On polluted lines, leakage current and wet salt eat an insulator's steel pin exactly where it leaves the cement. We want a part that corrodes there first and keeps the pin at full section.

Heights are from the end of the pin's ball. The pin is galvanised steel, 16.6 mm in diameter up to 56 mm, widening to 20 mm at 63 mm; its ball is 32 mm across and its buried end 30 mm. The cement's surface is at 52 mm, in a hole 40 mm across. Stay between 30 and 75 mm, so that the coupling below can swivel and the pin's anchor above stays free. Leave at least 5 mm of cement round the part.

It must touch the pin metal to metal and never work loose. It carries none of the line's pull. Quantity: 300,000 a year.

Zinc is less noble than steel, so it corrodes in the pin's place as long as the two are in contact. I use 99.8% pure zinc and cast it straight round the galvanised pin in a split die. That gives the contact and needs no fastening; a closed ring could not pass the pin's ends.

The sleeve is 26.5 mm across, so the wall round the shank is about 5 mm. That leaves 6.75 mm of cement to the hole. It is about 27 mm long, from 36 to 63.5 mm: about 16 mm stands in the open to be consumed, and over 11 mm is buried, so zinc still surrounds the steel behind the cement's edge.

Both ends are slightly coned. The exposed edge has a 3 mm radius and the buried edge 1.5 mm. The gate goes on the buried end, where its mark is hidden.

The part in CadQuery (millimetres):

```python
"""Zinc sleeve."""

import cadquery as cq

SHANK_D = 16.6
STEM_D, STEM_Z, STEM_TAPER, BLEND_R = 20, 56, 7, 10
SLEEVE_D, SLEEVE_Z, SLEEVE_CONE, SLEEVE_R = 26.5, 36, 1, 3
SLEEVE_L = 28
SLEEVE_TOP = SLEEVE_Z + SLEEVE_L


def outline(*corners):
    """A face through the corners (x, y) or (x, y, fillet radius)."""
    points = [corner[:2] for corner in corners]
    face = cq.Sketch().polygon(points + points[:1])
    for x, y, radius in (corner for corner in corners if len(corner) == 3):
        face = face.vertices(cq.selectors.NearestToPointSelector((x, y, 0))).fillet(radius).reset()
    return face


def turned(*corners):
    """An outline of (radius, height) corners, revolved about the axis."""
    return cq.Workplane("XZ").placeSketch(outline(*corners)).revolve(360, (0, 0, 0), (0, 1, 0))


def make_stem():
    """The length of the ball pin that passes through the sleeve."""
    end = SLEEVE_TOP + 2 * SLEEVE_CONE
    return turned((0, 0), (SHANK_D / 2, 0), (SHANK_D / 2, STEM_Z, BLEND_R),
                  (STEM_D / 2, STEM_Z + STEM_TAPER, BLEND_R), (STEM_D / 2, end), (0, end))


def sleeve_body():
    return turned((0, SLEEVE_Z - SLEEVE_CONE), (SLEEVE_D / 2, SLEEVE_Z + SLEEVE_CONE, SLEEVE_R),
                  (SLEEVE_D / 2, SLEEVE_TOP - SLEEVE_CONE, SLEEVE_R / 2), (0, SLEEVE_TOP + SLEEVE_CONE))


result = sleeve_body().cut(make_stem())
```
